- Left half of the flooded skin between a swimming robot's yaw joint and its pitching tail. 30 a year.
- Datum: yaw axis, on the tail's centreline; x aft, z up.
- Outer form: half-width 88 mm at x −26, narrowing to 70 mm at x 117.
- In front, a fixed seat swings past by 30 degrees each way. It is a spheroid about the vertical axis, 90.3 mm in radius and 98.5 mm in half-height, centred at z 6, and ends at x −26.
- A ring inside offers three M3 threads at x −17, at 44, 12 and −49 degrees around the flank, 5 mm under the skin. Ahead of x −26 it carries a dome, 2 mm inside the seat.
- A frame ear has its outer face 57 mm from the middle, with M4 threads at x 82, z 38 and −32.
- Behind, a knuckle 110 mm wide and 130 mm high pitches 20 degrees each way about x 117. The flank should cover it.
- Fresh and salt water; it must fill and drain.

At 30 a year, a double-curved skin with bosses suits powder-printed PA12. The wall is 3 mm. At the front rim it reaches 4.6 mm under the skin, but the spheroid described next trims it from outside, to about 1.3 mm at the very edge.

That rim follows a spheroid 2 mm smaller than the fixed seat, so on the side that swings forward it passes under the seat with an even gap. The flank behind it lies about 3 mm inside that spheroid, so at full yaw the gap at the seat's edge opens from 2 to about 5 mm on the side that swings forward. On the other side the rim draws back about 46 mm from the seat's edge, and the ring's dome closes the opening. Behind, the edge forms a round cheek. It reaches x 186 at mid-height to cover the knuckle, but stops near x 110 at the top and bottom, where the tail rises and falls.

Three sunk screws hold the front to the ring. Two 13 mm bosses stand on the frame's ear, each with 7 mm of plastic under an M4 head. The inner edge stays 0.4 mm short of the middle, leaving a 0.8 mm seam for the other half. A 2.5 mm hole and a narrow upright slit help the shell to flood. A low blister sits on the ridge.

CAD program (FreeCAD, mm):

```python
"""Left rear shell. The brief's datum lies at x 538, z 94 here; the left is -y."""

import math

import FreeCAD as App
import Part
from FreeCAD import Vector

YAW_X = 538
TAIL_Z = 94
BODY = ((0, 85, 81, 2, 83, 2), (2, 92, 75, 10, 83, 2), (10, 101, 69, 20, 83, 2), (24, 111, 64, 29, 84, 2), (55, 136, 57, 44, 88, 2),
        (89, 162, 50, 57, 94, 2.1), (109, 173, 46, 63, 97, 2.1), (131, 180, 41, 69, 100, 2.2), (160, 186, 34, 76, 102, 2.2), (200, 191, 25, 82, 103, 2.2),
        (258, 198, 12, 88, 103, 2.1), (320, 203, 4, 92, 103, 2), (380, 204, 1, 93, 102, 2), (440, 203, 0, 92, 101, 2), (510, 196, 4, 88, 100, 2),
        (560, 187, 10, 83, 98, 2.1), (610, 177, 16, 76, 96, 2.2), (655, 167, 22, 70, 94, 2.5), (690, 159, 28, 65, 93, 2.8), (730, 149, 36, 59, 92, 3))
YAW_SEAM = 512
BALL_R, BALL_HIGH, BALL_Z, BALL_RIM = 88.3, 96.5, 100, (8, 4.6)  # the ball of the yaw joint, and the front rim of the rear shells: its length, and its depth under the skin
CHEEK = ((-90, 650), (-75, 653), (-60, 668), (-45, 695), (-30, 714), (-15, 722), (0, 724), (15, 722), (30, 716), (45, 699), (60, 670), (75, 650), (90, 646))  # angle, x of the rear body's edge
BLISTER_X, BLISTER_LONG, BLISTER_R, BLISTER_SUNK = 628, 32, 8.5, 3.5  # on the ridge of the rear body, ahead of its edge
WALL = 3
SEAM = 0.6
REAR_HALVES_GAP = 0.8  # along the back and the belly
VENT_D = 2.5
REAR_VENT = (574, 0)
SLIT_WIDE = 1.6
REAR_SLIT = ((610, 10), 6)
BALL_SCREWS = ((521, 44), (521, 12), (521, -49))
CHEEK_SCREW_X, CHEEK_SCREWS_Z, CHEEK_SEAT_Y = 620, (38, -32), 64
PAD_DEPTH = 5
SINK_DEPTH = 2.2
SINK_D = 6.4
BOSS_D = 10
EAR_Y = 57
CLEARANCE = {2: 2.4, 2.5: 2.9, 3: 3.4, 4: 4.5}


def row(table, at):
    """The sizes of a table at any place, on curves that never overshoot its rows."""
    k = min(max(sum(r[0] <= at for r in table) - 1, 0), len(table) - 2)

    def rate(j, c):
        return (table[j + 1][c] - table[j][c]) / (table[j + 1][0] - table[j][0])

    def slope(j, c):
        if j in (0, len(table) - 1):
            return rate(min(j, len(table) - 2), c)
        before, after, u, v = rate(j - 1, c), rate(j, c), table[j][0] - table[j - 1][0], table[j + 1][0] - table[j][0]
        return 3 * (u + v) / ((2 * v + u) / before + (v + 2 * u) / after) if before * after > 0 else 0

    step = table[k + 1][0] - table[k][0]
    t = (at - table[k][0]) / step
    return [(1 + 2 * t) * (1 - t) ** 2 * table[k][c] + t * (1 - t) ** 2 * step * slope(k, c) + t * t * (3 - 2 * t) * table[k + 1][c] + t * t * (t - 1) * step * slope(k + 1, c)
            for c in range(1, len(table[0]))]


def stations(table, start, end, count):
    """Places for the sections of a loft, evenly spaced along its outline."""
    step = (end - start) / 400
    sizes, run = [row(table, start + step * k)[:3] for k in range(401)], [0]
    for a, b in zip(sizes, sizes[1:]):
        run.append(run[-1] + math.hypot(step, max(abs(v - u) for u, v in zip(a, b))))
    places = [start]
    for k in range(1, count):
        s = run[-1] * k / count
        i = sum(r <= s for r in run) - 1
        places.append(start + step * (i + (s - run[i]) / (run[i + 1] - run[i])))
    return places + [end]


def skin_point(table, x, angle, depth=0):
    """A point so deep under the skin; angle 0 is the left flank, 90 the back."""
    top, bottom, half, mid, power = row(table, x)
    wall = [depth * math.hypot(1, b - a) for a, b in zip(row(table, x - 0.5), row(table, x + 0.5))]
    top, bottom, half = top - wall[0], bottom + wall[1], half - wall[2]
    c, s = math.cos(math.radians(angle)), math.sin(math.radians(angle))
    r = (abs(c) ** power + abs(s) ** power) ** (-1 / power)
    return Vector(x, -half * r * c, mid + (top - mid if s > 0 else mid - bottom) * r * s)


def spline(points, closed=False):
    curve = Part.BSplineCurve()
    count = len(points) + 1 if closed else len(points)
    curve.interpolate(Points=points, PeriodicFlag=closed, Parameters=[float(k) for k in range(count)])
    return curve.toShape()


def skin(table, start, end, depth=0, count=8):
    """The body from start to end, so deep under its skin."""
    sections = [Part.Wire([spline([skin_point(table, x, 180 + 15 * k, depth) for k in range(24)], True)])
                for x in stations(table, start, end, count)]
    return Part.makeLoft(sections, True, False, False, 8)


def spheroid(ellipse, axis):
    """Half an ellipse, turned about its major axis."""
    arc = Part.ArcOfEllipse(ellipse, 0, math.pi).toShape()
    chord = Part.makeLine(arc.Vertexes[-1].Point, arc.Vertexes[0].Point)
    return Part.Face(Part.Wire([arc, chord])).revolve(ellipse.Center, axis, 360)


def yaw_ball():
    """The ball of the yaw joint, a spheroid about its axis."""
    centre = Vector(YAW_X, 0, BALL_Z)
    ellipse = Part.Ellipse(centre + Vector(0, 0, BALL_HIGH), centre + Vector(BALL_R, 0, 0), centre)
    return spheroid(ellipse, Vector(0, 0, 1))


def facing(origin, way):
    """A place whose Z points that way."""
    return App.Placement(origin, App.Rotation(Vector(1, 0, 0), Vector(0, 0, 0), way, "ZXY"))


def on_skin(spots):
    """Places on the left skin, with Z square to it."""
    places = []
    for x, angle in spots:
        along = skin_point(BODY, x + 1, angle) - skin_point(BODY, x - 1, angle)
        around = skin_point(BODY, x, angle + 1) - skin_point(BODY, x, angle - 1)
        places.append(facing(skin_point(BODY, x, angle), along.cross(around)))
    return places


def cheek_screws():
    return [facing(Vector(CHEEK_SCREW_X, -EAR_Y, TAIL_Z + z), Vector(0, -1, 0)) for z in CHEEK_SCREWS_Z]


def rods(places, d, low, high):
    """Round stock along the Z of each place."""
    return [Part.makeCylinder(d / 2, high - low, Vector(0, 0, low)).transformed(place.toMatrix()) for place in places]


def block(x, y, z):
    return Part.makeBox(x[1] - x[0], y[1] - y[0], z[1] - z[0], Vector(x[0], y[0], z[0]))


def sunk_holes(shape, places, seat, screw=3, through=8, wide=SINK_D):
    """Counterbores down to the heads' seat, and clearance holes on from there."""
    shape = shape.cut(rods(places, wide, seat, seat + 45 if seat > 0 else 5))
    return shape.cut(rods(places, CLEARANCE[screw], seat - through, seat + 1))


def flood_slit(spot, long):
    r, y, z = SLIT_WIDE / 2, (long - SLIT_WIDE) / 2, 1
    outline = Part.Wire([
        Part.makeLine(Vector(r, -y, z), Vector(r, y, z)),
        Part.Arc(Vector(r, y, z), Vector(0, y + r, z), Vector(-r, y, z)).toShape(),
        Part.makeLine(Vector(-r, y, z), Vector(-r, -y, z)),
        Part.Arc(Vector(-r, -y, z), Vector(0, -y - r, z), Vector(r, -y, z)).toShape(),
    ])
    slit = Part.Face(outline).extrude(Vector(0, 0, -2 * WALL))
    return slit.transformed(on_skin([spot])[0].toMatrix())


def left_half(gap):
    return block((-100, 800), (-130, -gap / 2), (-130, 260))


def rear_half():
    screws, cheeks = on_skin(BALL_SCREWS), cheek_screws()
    rim = [(-180 - CHEEK[1][0], CHEEK[1][1]), *CHEEK, (180 - CHEEK[-2][0], CHEEK[-2][1])]
    edge = Part.makeRuledSurface(*[spline([skin_point(BODY, x, angle, depth) for angle, x in rim]) for depth in (-WALL, 2 * WALL)])

    # a ball in front; the block starts ahead of its poles, where the skin is already inside the ball
    outline = block((YAW_X - 8, BODY[-1][0]), (-100, 100), (-5, 215)).fuse(yaw_ball())

    room = skin(BODY, YAW_SEAM + BALL_RIM[0], BODY[-1][0], WALL)
    room = room.fuse(skin(BODY, YAW_SEAM - 2, YAW_SEAM + 2 * BALL_RIM[0], BALL_RIM[1], 2))
    room = room.cut(rods(screws, BOSS_D, -PAD_DEPTH, 1) + rods(cheeks, BOSS_D + 3, 0, 25))

    blister = spheroid(Part.Ellipse(Vector(0, 0, 0), BLISTER_LONG / 2, BLISTER_R), Vector(1, 0, 0))
    place = on_skin([(BLISTER_X, 90)])[0] * App.Placement(Vector(0, 0, -BLISTER_SUNK), App.Rotation())

    shell = skin(BODY, YAW_SEAM + SEAM, BODY[-1][0] - 2)
    shell = shell.fuse(blister.transformed(place.toMatrix()))
    shell = shell.common(left_half(REAR_HALVES_GAP))
    shell = shell.cut(room)
    shell = shell.common(outline)
    shell = min(shell.generalFuse([edge])[0].Solids, key=lambda part: part.CenterOfMass.x)  # a round cheek behind
    shell = sunk_holes(shell, screws, -SINK_DEPTH)
    shell = sunk_holes(shell, cheeks, CHEEK_SEAT_Y - EAR_Y, 4, wide=SINK_D + 2)
    shell = shell.cut(rods(on_skin([REAR_VENT]), VENT_D, -5, 1) + [flood_slit(*REAR_SLIT)])
    return shell.removeSplitter()


result = rear_half()
Part.show(result)
```
